Two plates, one on each side of a subsea gripper's cylinder, hold the pins of its two fingers. Take the shoulder at the root of the cylinder's nose as datum. The nose is 64 mm wide, 41 mm thick and 30 mm long, and has two M8 threads on each face, 15 mm up and 20 mm to each side. The shoulder is round, 64 mm across, and stands out beyond the nose's faces. The finger pins are 20 mm, 70 mm up and 52 mm to each side. When the jaw closes, each pin is driven toward the shoulder with 17 kN, shared by both plates. If the fingers jam as it opens, each pin is driven away from the shoulder with up to 20 kN, shared likewise. The gripper knocks against steel and sand in sea water. Build 48 a year.

If the screws carried the grip, two M8 would have to hold 17 kN on each plate in shear. Instead the plate's heel stands on the cylinder's shoulder, and while the jaw closes the screws only keep it in place. The contact is about 370 mm², so it sees some 46 MPa.

The shoulder can't help when the fingers jam as they open. Then two M8 must hold 20 kN on each plate, or 280 MPa in shear on their 73 mm², and A4-70 screws yield at about 260 MPa. So the screws are A4-100, M8 x 20, which yield at about 460 MPa in shear, 1.6 times that load, and the jaw can open with the full 207 bar. They are tightened only as hard as A4-70 ones: that pulls them with some 300 MPa, which together with a jam makes 570 MPa of the 800 at which they yield. A jam can slide the plate by about 0.5 mm, half the play in its screw holes, and the next grip seats it again; thread locker keeps the screws from working loose. A4-70 screws would fit as well, so the class on the head is checked whenever one is replaced.

The plate is 10 mm of 316, laser-cut. Aluminium would wear and dent where the gripper hits steel. Each hole carries 8.5 kN on 20 x 10 mm as the jaw closes, or 43 MPa, and 10 kN in a jam at 207 bar, or 50 MPa.

From a 68 mm heel the outline spreads to the pins and leaves at least 11 mm of metal round each hole. Its corners are rounded to 10 mm, so they catch less on ropes. The pin holes are reamed after cutting, because a laser's edge is too rough for a pin under load. The plate is passivated.

The part in build123d (millimetres):

```python
"""Palm. Its heel stands on the jaw cylinder's shoulder, which takes the grip off its screws.

y runs toward the fingertips, and the shoulder lies at y = 55; z runs through the plate's thickness.
"""

from collections import namedtuple
from itertools import groupby
from build123d import *

Z = Vector(0, 0, 1)
UP = (Align.CENTER, Align.CENTER, Align.MIN)
SIDES = (1, -1)
CLEAR = {3: 3.4, 5: 5.5, 6: 6.6, 8: 9, 10: 11, 12: 13.5, 16: 17.5, 20: 22}  # ISO 273 medium
Bore = namedtuple("Bore", "at along d depth pitch blind sink", defaults=(0, False, 0))
FINGER_PIN_D = 20
JAW_NOSE = (55, 85)
PALM_T = 10
PALM_BOLTS = [(s * 20, 70) for s in SIDES]  # M8 x 20 in A4-100: they alone hold the palm if the fingers jam as they open
FINGER_X = 52
FINGER_Z = 125


def outline(points, radius=0, mode=Mode.ADD):
    """Adds a polygon with rounded corners to the open sketch."""
    with BuildSketch() as shape:
        with BuildLine():
            Polyline(*points, close=True)
        make_face()
        if radius:
            fillet(shape.vertices(), radius)
    add(shape.sketch, mode=mode)


def holes(points, d):
    """Cuts round holes in the open sketch."""
    with Locations(*points):
        Circle(d / 2, mode=Mode.SUBTRACT)


def drill(bores):
    """Drills, taps and countersinks the open part."""
    for size, alike in groupby(bores, lambda bore: bore[2:]):
        d, depth, pitch, blind, sink = size
        with Locations(*[Plane(bore.at, z_dir=bore.along) for bore in alike]):
            Cylinder(d / 2, depth, align=UP, mode=Mode.SUBTRACT)
            if blind and pitch:
                Cylinder((d - pitch) / 2, depth + 2 * pitch, align=UP, mode=Mode.SUBTRACT)
            if sink:
                Cone(sink / 2, 0, sink / 2, align=UP, mode=Mode.SUBTRACT)


PALM_HOLES = [Bore(Vector(s * FINGER_X, FINGER_Z, PALM_T), -Z, FINGER_PIN_D, PALM_T) for s in SIDES]

with BuildPart() as palm:
    with BuildSketch():
        outline([(-34, JAW_NOSE[0]), (34, JAW_NOSE[0]), (FINGER_X + 26, FINGER_Z), (FINGER_X + 10, FINGER_Z + 22), (-FINGER_X - 10, FINGER_Z + 22), (-FINGER_X - 26, FINGER_Z)], 10)
        holes(PALM_BOLTS, CLEAR[8])
    extrude(amount=PALM_T)
    drill(PALM_HOLES)

result = palm.part
```
